A ceramic vacuum interrupter is cast into an epoxy pole for outdoor use at 24 kV. Epoxy shrinks as it cures and cools, and would squeeze the ceramic. A layer is needed between the two.

- The ceramic is 84 mm across and 160 mm long. A steel cup, 80 mm across and 12 mm high, closes each end.
- A 28 mm copper stem leaves the upper cup. The epoxy must grip this stem, and nothing else of the interrupter.
- An oblong guide flange, 64 x 40 mm, is later screwed onto the lower cup and needs bare metal. Its two M4 studs, 10 mm long and 54 mm apart, and the 25 mm moving stem already stand out there.
- During casting a core with a flat tip, 70 mm across, seals against the layer's lower end. Along one long side of the guide flange a slot for the lower conductor's head, 48 mm wide, cuts into the tip to 21 mm from the axis.
- The epoxy is 104 mm across outside and ends 35 mm above the ceramic.
- No air may stay on the ceramic, as discharges would start in it.
- Service is at -40 to +40 °C. We need 1,800 a year, three per breaker.

Silicone is soft enough to give way to the shrinking resin and stays so at -40 °C. It is injected round the finished interrupter, because a sleeve pulled on would trap air against the ceramic.

The layer is 2 mm thick on the ceramic and 3 mm on the cups' ends, so the resin can shrink along the interrupter as well as round it. With 88 mm outside, 8 mm of epoxy remain round it. At the top only a 28 mm hole is left, through which the stem passes into the resin that holds it.

The outer corners have a radius of 8 mm. That spares the resin a sharp inside corner, and still leaves a flat 72 mm wide at the bottom for the core's 70 mm tip.

A slide in the mould, bored for stem and studs, keeps an oblong of 65 x 41 mm free on the lower cup. The guide's flange drops in with 0.5 mm all round and sits on metal.

The oblong's edge lies 20.5 mm from the axis, and the core's slot begins at 21 mm. So a flat tip would have only 0.5 mm of silicone to seal on there, which is too little: resin could creep onto the cup and keep the guide off the metal. The pole's designer is therefore asked for a plug on the core's tip, bored for stem and studs, that fills the oblong; no pole is to be cast without it. At 65.4 x 41.4 mm the plug is 0.2 mm larger all round than the oblong, so that the silicone grips its flank. It is 2.7 mm high, so that the tip presses on the 3 mm of silicone before the plug meets the cup. The plug belongs to the core, and the model below shows only the silicone layer.

CAD program (FreeCAD, mm):

```python
"""Cushion. Wraps envelope and end cups, so that the resin grips only the fixed stem and shrinks freely round and along the bottle."""

import FreeCAD as App
import Part
from FreeCAD import Vector

ENVELOPE_L = 160
ENVELOPE_R = 42
CUSHION, CUSHION_END, CUSHION_EDGE = 2, 3, 8
CUP_R = 40
CUP_H = 12
CUP_T = 1.5
FIXED_STEM_D = 28
GUIDE_FLANGE = (64, 40)
FAR = 600


def boss(d, z0, z1):
    return Part.makeCylinder(d / 2, z1 - z0, Vector(0, 0, z0))


def rims(shape):
    """The circular edges at both ends of a cylinder."""
    return [e for e in shape.Edges if isinstance(e.Curve, Part.Circle)]


def slot(length, width, z0, z1):
    """A slot along x, by its overall length and width, between two heights."""
    r = width / 2
    x = length / 2 - r
    a, b = Vector(-x, -r, z0), Vector(x, -r, z0)
    c, d = Vector(x, r, z0), Vector(-x, r, z0)
    wire = Part.Wire([
        Part.LineSegment(a, b).toShape(),
        Part.Arc(b, Vector(x + r, 0, z0), c).toShape(),
        Part.LineSegment(c, d).toShape(),
        Part.Arc(d, Vector(-x - r, 0, z0), a).toShape(),
    ])
    return Part.Face(wire).extrude(Vector(0, 0, z1 - z0))


CUSHION_LOW, CUSHION_TOP = -CUP_H - CUSHION_END, ENVELOPE_L + CUP_H + CUSHION_END

cushion = boss(2 * (ENVELOPE_R + CUSHION), CUSHION_LOW, CUSHION_TOP)
cushion = cushion.makeFillet(CUSHION_EDGE, rims(cushion))

# Room for the end cups and the envelope
cups = boss(2 * CUP_R, -CUP_H, ENVELOPE_L + CUP_H)
cups = cups.makeFillet(4 * CUP_T, rims(cups))
envelope = boss(2 * ENVELOPE_R, 0, ENVELOPE_L)
envelope = envelope.makeChamfer(0.5, rims(envelope))
cushion = cushion.cut(cups).cut(envelope)

cushion = cushion.cut(boss(FIXED_STEM_D, -FAR, FAR))
length, width = (size + 1 for size in GUIDE_FLANGE)
cushion = cushion.cut(slot(length, width, CUSHION_LOW, CUSHION_LOW + CUSHION_END))

result = cushion.removeSplitter()
Part.show(result)
```
